- What it does: covers a sprung hose retractor on a robot's forearm, and holds the hose's guide and inlet.
- It stands on a flat metal plate, 882 × 457 mm, with both rear corners cut off: 212 mm along × 122 mm across on the outgoing hose's side, 211 × 153 mm on the other. The plate can be tapped.
- Datum: the plate's face, and the outgoing hose's axis, 89 mm from one side.
- That hose leaves through the front wall, 55 mm up, in a guide with an M80 thread. The guide's bore is tilted 4° to its thread. The guide's ring nut inside is 90 mm across. The hose slides back 470 mm behind the wall and is 77 mm across at its end.
- The inlet gland has an M50 thread. It sits in the same wall at the same height, 280 mm to the side.
- Inside, a 30 mm hose joins the two in a loop.
- The spring puts about 100 N on the front wall.
- Indoor dust and splashes, and the arm's quick moves. 40 a year.

This is a large, light shell with one loaded wall, and 40 a year don't justify an injection mould. It is ABS, thermoformed over a raised tool, so the inside, where the hose runs, comes out to size.

The ring nut reaches 55 + 45 = 100 mm up. An outside height of 112 mm with a 3.3 mm wall leaves nearly 9 mm above it. The walls lean 4° so that the shell comes off the tool. The guide is turned so that its tilted bore cancels this and the hose runs level. Square to the wall, the hose's end would drop 470 × sin 4° = 33 mm and strike the plate. Upright corners have a 30 mm radius and the top edge 12 mm, since the sheet thins most at sharp corners.

A flat rim, 16 mm wide, follows the plate's edge. Five M5 screws hold it, two along each side and one at the rear. In places they stand over half a metre apart, too far to press a formed rim tight against dust and splashes, so the rim is bedded in liquid gasket.

After forming, the front wall is cut for the guide at 80.5 mm and the gland at 50.5 mm. Both clamp the wall between shoulder and nut, and so spread the spring's pull.

The part in CadQuery (millimetres):

```python
"""Hose box cover. The plate's face is z = 0; the outgoing hose's axis lies at y = 28, and the front wall's foot at x = 310."""

import math

import cadquery as cq

CLEAR = {5: 5.5}

HOSE_BOX = [(310, -45), (310, 380), (-340, 380), (-540, 235), (-540, 70), (-340, -45)]
HOSE_BOX_H = 112
HOSE_BOX_R = 30
HOSE_BOX_RIM = 16
HOSE_BOX_WALL = 3.3
HOSE_BOX_DRAFT = 4
HOSE_BOX_SCREWS = [(x, y) for x in (-280, 240) for y in (-53, 388)] + [(-548, 152)]
HOSE_BOX_FRONT = cq.Plane(
    origin=(HOSE_BOX[0][0], 0, 0),
    xDir=(0, 1, 0),
    normal=(math.cos(math.radians(HOSE_BOX_DRAFT)), 0, math.sin(math.radians(HOSE_BOX_DRAFT))),
)
GUIDE_THREAD, GLAND_THREAD = 80, 50


def hose_box_outline(grow):
    corners = cq.Wire.makePolygon([cq.Vector(x, y, 0) for x, y in HOSE_BOX], close=True)
    outline = corners.fillet2D(HOSE_BOX_R, corners.Vertices())
    if grow:
        outline = outline.offset2D(grow)[0]
    return cq.Workplane("XY").add(outline).toPending()


def hose_box_dome(wall):
    height = HOSE_BOX_H - wall
    return (
        hose_box_outline(-wall)
        .extrude(height, taper=HOSE_BOX_DRAFT)
        .faces(">Z")
        .edges()
        .fillet(12 - wall)
    )


cover = hose_box_outline(HOSE_BOX_RIM).extrude(HOSE_BOX_WALL).union(hose_box_dome(0))
rim = cover.faces("|Z").filter(lambda f: abs(f.Center().z - HOSE_BOX_WALL) < 0.01).val()
cover = cover.newObject(rim.innerWires()[0].Edges()).fillet(2.5)
cover = cover.cut(hose_box_dome(HOSE_BOX_WALL))

# Hose outlet and inlet
for y, thread in ((28, GUIDE_THREAD), (308, GLAND_THREAD)):
    hole = cq.Workplane(HOSE_BOX_FRONT).center(y, 55).circle((thread + 0.5) / 2).extrude(-5)
    cover = cover.cut(hole)

# Screw holes in the rim
screws = (
    cq.Workplane("XY", origin=(0, 0, HOSE_BOX_WALL))
    .pushPoints(HOSE_BOX_SCREWS)
    .circle(CLEAR[5] / 2)
    .extrude(-(HOSE_BOX_WALL + 1))
)
result = cover.cut(screws)
```
